Needed: 150 a year of a part that joins the two outer arms of a reach mechanism and stops them from twisting.

- Datum: the arms' top pivot axis. "Down" is measured along the arms' front edges, which are straight and level with each other.
- The arms are 25.4 mm steel plates with outside faces at 164.2 mm left and right of the centre.
- At each top pivot a pin loads the arm with 16 kN, nearly square to its length and 30.4 mm outside the middle of its thickness. The twists on left and right are opposite.
- Another pair of arms crosses between these two. Its front edges lie 20 mm behind at 268 down and level at 450 down.
- A fixed bar crosses in front of the arms, down to 49 below the axis.
- Bushes in the arms must stay square to their pins.

Each arm is twisted by 16 kN x 30.4 mm = 0.49 kN m, one to the left and one to the right. The twist enters through the top pivot's bush. If a stiff plate joins the arms, the two twists cancel in it and hardly turn the arms, so the bushes stay square.

A flat plate across the front edges does this with two long welds on each arm, one outside and one inside. The twist pulls the joint open on the inside, so the outer weld alone would be bent open at its root. It is cut from 19 mm S355. It runs from 80 to 268 mm down: clear of the fixed bar above, and ending while the crossing arms are still 20 mm behind it. Over this length of 188 mm the twist bends the plate with only 43 MPa, so its stiffness is what the thickness buys.

The plate is 316 mm wide. It stops 6 mm inside the arms' outer faces, and that ledge takes the outer weld without adding to the mechanism's width. It needs no holes and no machining.

CAD program (FreeCAD, mm):

```python
"""Arm tie. Drawn flat; it ties the outer arms together, so that their twists cancel and the bushes stay square.

X runs up the arms from the level of their top pivot axis; z = 0 lies on their front edges.
"""

import FreeCAD as App
import Part
from FreeCAD import Vector

PLATE_19 = 19.05
MAST_Y = 381
RAIL_FLANGE = 50.8
STAGE_GAP = 4.2
CARRIAGE_Y = MAST_Y - 3 * (RAIL_FLANGE + STAGE_GAP)
TRACK_FLANGE = 47.6
OUTER_ARM_Y = CARRIAGE_Y - TRACK_FLANGE - STAGE_GAP  # outside faces
ARM_TIE_ALONG = (80, 268)

tie = Part.makeBox(
    ARM_TIE_ALONG[1] - ARM_TIE_ALONG[0],
    2 * (OUTER_ARM_Y - 6),
    PLATE_19,
    Vector(-ARM_TIE_ALONG[1], 6 - OUTER_ARM_Y, 0),
)

result = tie
Part.show(result)
```
